- Ties a tracked mower of up to 150 kg to a trailer, one at each corner of the body.
- Sits on the flat outside of a 4 mm steel side wall, centred 330 mm above the ground.
- A 25 mm strap must thread through from above or below.
- The rubber tracks grip the trailer floor and take most of the braking. Each point is left with 300 N, pulling outward at worst.
- The track's inner edge runs 25 mm outside the wall; stay well clear of it.
- Rain, mud and road salt.
- 2,400 a year.

A strap needs a closed loop with no sharp turn, and the wall can be one side of it. I fold a shallow channel from 2 mm DC01 sheet: 54 mm wide, 40 mm tall and 12 mm proud, with the edges of both legs against the wall for welding. That leaves an opening 50 × 10 mm, ample for a 25 mm strap, and 13 mm of air to the track.

The face has a 7 mm hole and a 20 × 7 mm slot. On the centre line they leave 26 mm of the 40. With its ends held by the welded legs, the face bends under 300 N by 300 × 50 / 8 = 1,875 N mm. The modulus is 26 × 2² / 6 = 17.3 mm³, less 0.5 for the two rounded edges; on 16.8 mm³ that is 112 MPa.

Laser and two bends suit the number. Tumbling takes the burr off the edges that touch the strap. It leaves them nearly square, though, and the strap turns over the face's upper and lower edge, where a sharp turn can cut it. So both long edges are rounded to a radius of 1 mm on either side, in the flat blank.

CAD program (FreeCAD, mm):

```python
"""Lashing bracket. The wall's outside is z = 0, and z points away from it; y points up, from the bracket's upper edge, 350 mm above the ground."""

import math
import FreeCAD as App
import Part
from FreeCAD import Vector

PANEL = 2  # folded panels, and their bend radius
LASH_L, LASH_H, LASH_OUT = 54, 40, 12


def folded(corners, t, r):
    """Section of folded sheet: corners run along one face, with the metal on their left; a third number is a bend's own inner radius."""
    points = [Vector(c[0], c[1], 0) for c in corners]
    ways = [(b - a).normalize() for a, b in zip(points, points[1:])]
    left = [Vector(-w.y, w.x, 0) for w in ways]
    edges = [Part.makeLine(p, p + n * t) for p, n in ((points[0], left[0]), (points[-1], left[-1]))]
    for depth in (0, t):
        start = points[0] + left[0] * depth
        for k in range(1, len(points) - 1):
            turn = math.atan2(ways[k - 1].cross(ways[k]).z, ways[k - 1].dot(ways[k]))
            radius = (corners[k][2] if len(corners[k]) > 2 else r) + t * (turn > 0)
            back = radius * math.tan(abs(turn) / 2)
            centre = points[k] - ways[k - 1] * back + left[k - 1] * math.copysign(radius, turn)
            a = points[k] - ways[k - 1] * back + left[k - 1] * depth
            b = points[k] + ways[k] * back + left[k] * depth
            middle = centre + (points[k] - centre).normalize() * (a - centre).Length
            edges += [Part.makeLine(start, a), Part.Arc(a, middle, b).toShape()]
            start = b
        edges.append(Part.makeLine(start, points[-1] + left[-1] * depth))
    return Part.Face(Part.Wire(Part.sortEdges(edges)[0]))


section = folded([(LASH_L / 2, 0), (LASH_L / 2, LASH_OUT), (-LASH_L / 2, LASH_OUT), (-LASH_L / 2, 0)], PANEL, PANEL)
section.rotate(Vector(0, 0, 0), Vector(1, 0, 0), 90)
bracket = section.extrude(Vector(0, -LASH_H, 0))

long_edges = [e for e in bracket.Edges if e.BoundBox.XLength > LASH_L / 2]
bracket = bracket.makeFillet(PANEL / 2 - 0.01, long_edges)  # the strap turns over these edges; the rounding runs on round the bends

hole = Part.makeCylinder(3.5, LASH_OUT, Vector(0, -13, 0))

slot_r = 7 / 2
slot_x = 20 / 2 - slot_r
low, high = -31 - slot_r, -31 + slot_r
slot = Part.Face(Part.Wire([
    Part.makeLine(Vector(-slot_x, low, 0), Vector(slot_x, low, 0)),
    Part.Arc(Vector(slot_x, low, 0), Vector(slot_x + slot_r, -31, 0), Vector(slot_x, high, 0)).toShape(),
    Part.makeLine(Vector(slot_x, high, 0), Vector(-slot_x, high, 0)),
    Part.Arc(Vector(-slot_x, high, 0), Vector(-slot_x - slot_r, -31, 0), Vector(-slot_x, low, 0)).toShape(),
])).extrude(Vector(0, 0, LASH_OUT))

result = bracket.cut(hole).cut(slot)
Part.show(result)
```
